- Lets a car builder set a steering rod's neutral angle mechanically, to within 1.5°, by choosing how the horn goes onto the servo.
- The servo's shaft has a 25-tooth spline, 5.9 mm across and 4 mm long, with an M3 screw in its end.
- Rod holes of 1.6 or 1.8 mm, at radii between 7 and 14 mm.
- Up to 2.2 N m through a single rod.
- Outdoor use, wet and dirty. Annual need: 2,000.

Turning a horn by one spline tooth shifts it 360 / 25 = 14.4°, far too coarse. More arms help if their number shares no factor with 25. Six arms give 6 x 25 = 150 positions, 2.4° apart, so some arm always lies within 1.2° of the wanted angle.

All six are short, 33 mm across the tips, with holes at 7.5, 10.5 and 13.5 mm. They run into each other near the hub, and their sides would meet about 6 mm out, where each is 7.1 mm wide and 1.8 mm thick. With 2.2 N m on the outer hole, the moment there is 1.20 N m and the nominal stress about 80 MPa. Sharp corners between the arms would more than double that locally, to over 160 MPa, while damp PA6-GF30 breaks near 110 MPa. So I round the corners to a radius of 2 mm. The rounding ends 8.6 mm out, where the arm is 6.3 mm wide, the moment 0.80 N m and the nominal stress 67 MPa; with a factor of about 1.35 for the radius, the peak is about 90 MPa. That margin is small, so this still needs a test.

I mould it in PA6-GF30, with 1° of draft on the hub. The spline socket is 3.5 mm deep, so the screw pulls it tight against the shaft's end.

The model, in FreeCAD:

```python
"""Six-arm horn."""

import math
import FreeCAD as App
import Part
from FreeCAD import Vector

SPLINE_TEETH = 25
SPLINE_D = 5.9
SPLINE_ROOT = 5.3
SPLINE_ANGLE = 90
ARM_T = 1.8
ARM_TIP_R = 2.3
ARM_EDGE = 0.4
HOLE_FIRST = 7.5
HOLE_PITCH = 3
HOLE_D = 1.8
FINE_HOLE_D = 1.6
HUB_D, HUB_H, HUB_DEEP, HUB_BLEND, HORN_HOLE_D, DRAFT = 9.4, 5.6, 3.5, 0.8, 3.4, 1
HORN_GRIP, HORN_RELIEF, HORN_MOUTH = 0.005, 0.05, 0.35  # radial: a thumb's push fit on the spline's flanks, clear of its tips and roots
SLEEVE_MARK_D = 3.2
MARK_DEEP = 0.1
HEAD_SEAT_D, HEAD_SEAT_DEEP = 6, 0.7
STAR_SPAN = 33
STAR_ROOT_R = 4.4
STAR_FILLET = 2  # between the arms: sharp corners would break under 2.2 N m


def polar(r, angle):
    return r * math.cos(angle), r * math.sin(angle)


def rod(d, z0, z1, places=((0, 0),)):
    """Upright cylinders from z0 to z1."""
    return [Part.makeCylinder(d / 2, z1 - z0, Vector(x, y, z0)) for x, y in places]


def countersink(d, z, way, size):
    """A 45 degree lead-in at the mouth of a hole; way is +1 where the mouth looks up."""
    return Part.makeCone(d / 2 + size, d / 2, size, Vector(0, 0, z), Vector(0, 0, -way))


def edges_around(shape, centre):
    return [e for e in shape.Edges if (e.CenterOfMass - centre).Length < 0.01]


def arm_outline(span, root_r, arms, fillet_r):
    """Closed outline of the arms, with the corners between them rounded."""
    reach = span / 2 - ARM_TIP_R
    lean = math.acos((root_r - ARM_TIP_R) / reach)
    half = math.pi / arms
    x1, y1 = polar(ARM_TIP_R, lean)
    # the fillet's centre lies midway between two arms
    centre_r = (root_r + fillet_r) / math.cos(lean - half)
    cx, cy = polar(centre_r, half)
    dx, dy = polar(fillet_r, lean)
    x0, y0 = cx - dx, cy - dy
    next_x, next_y = polar(math.hypot(x0, y0), 2 * half - math.atan2(y0, x0))

    arm = [
        Part.LineSegment(Vector(x0, -y0, 0), Vector(reach + x1, -y1, 0)).toShape(),
        Part.Arc(Vector(reach + x1, -y1, 0), Vector(span / 2, 0, 0), Vector(reach + x1, y1, 0)).toShape(),
        Part.LineSegment(Vector(reach + x1, y1, 0), Vector(x0, y0, 0)).toShape(),
        Part.Arc(Vector(x0, y0, 0), Vector(*polar(centre_r - fillet_r, half), 0), Vector(next_x, next_y, 0)).toShape(),
    ]
    return Part.Wire([e.rotated(Vector(0, 0, 0), Vector(0, 0, 1), 360 * n / arms) for n in range(arms) for e in arm])


def link_holes(arms, numbers):
    return [polar(HOLE_FIRST + k * HOLE_PITCH, 2 * math.pi * n / arms) for n in range(arms) for k in numbers]


def spline_socket():
    """Corners of the hole for the 25-tooth servo spline."""
    point, half = SPLINE_ROOT / 2 - HORN_GRIP, math.radians(SPLINE_ANGLE / 2)
    side = [(r, half - math.asin(point / r * math.sin(half))) for r in (SPLINE_ROOT / 2 + HORN_RELIEF, SPLINE_D / 2 + HORN_RELIEF)]
    tooth = [(r, -a) for r, a in reversed(side)] + side
    return [polar(r, 2 * math.pi * k / SPLINE_TEETH + a) for k in range(SPLINE_TEETH) for r, a in tooth]


star = Part.Face(arm_outline(STAR_SPAN, STAR_ROOT_R, 6, STAR_FILLET))
holes = link_holes(6, (0, 1))
fine_holes = link_holes(6, (2,))

part = star.extrude(Vector(0, 0, ARM_T))
part = part.makeFillet(ARM_EDGE, [e for e in part.Edges if e.CenterOfMass.z > ARM_T - 0.01])

hub = Part.makeCone(HUB_D / 2 + HUB_H * math.tan(math.radians(DRAFT)), HUB_D / 2, HUB_H)
part = part.fuse(hub).removeSplitter()
part = part.makeFillet(ARM_EDGE, edges_around(part, Vector(0, 0, HUB_H)))
part = part.makeFillet(HUB_BLEND, edges_around(part, Vector(0, 0, ARM_T)))

corners = [Vector(x, y, HUB_H) for x, y in spline_socket()]
socket = Part.Face(Part.makePolygon(corners + corners[:1])).extrude(Vector(0, 0, -HUB_DEEP))
part = part.cut(socket)
part = part.cut(countersink(SPLINE_ROOT, HUB_H, 1, HORN_MOUTH + HORN_RELIEF))
part = part.cut(rod(HORN_HOLE_D, 0, HUB_H))
part = part.cut(rod(HEAD_SEAT_D, 0, HEAD_SEAT_DEEP))
for d, deep, places in ((HOLE_D, ARM_T, holes), (FINE_HOLE_D, ARM_T, fine_holes), (SLEEVE_MARK_D, MARK_DEEP, fine_holes)):
    part = part.cut(rod(d, ARM_T - deep, ARM_T, places))

result = part
Part.show(result)
```
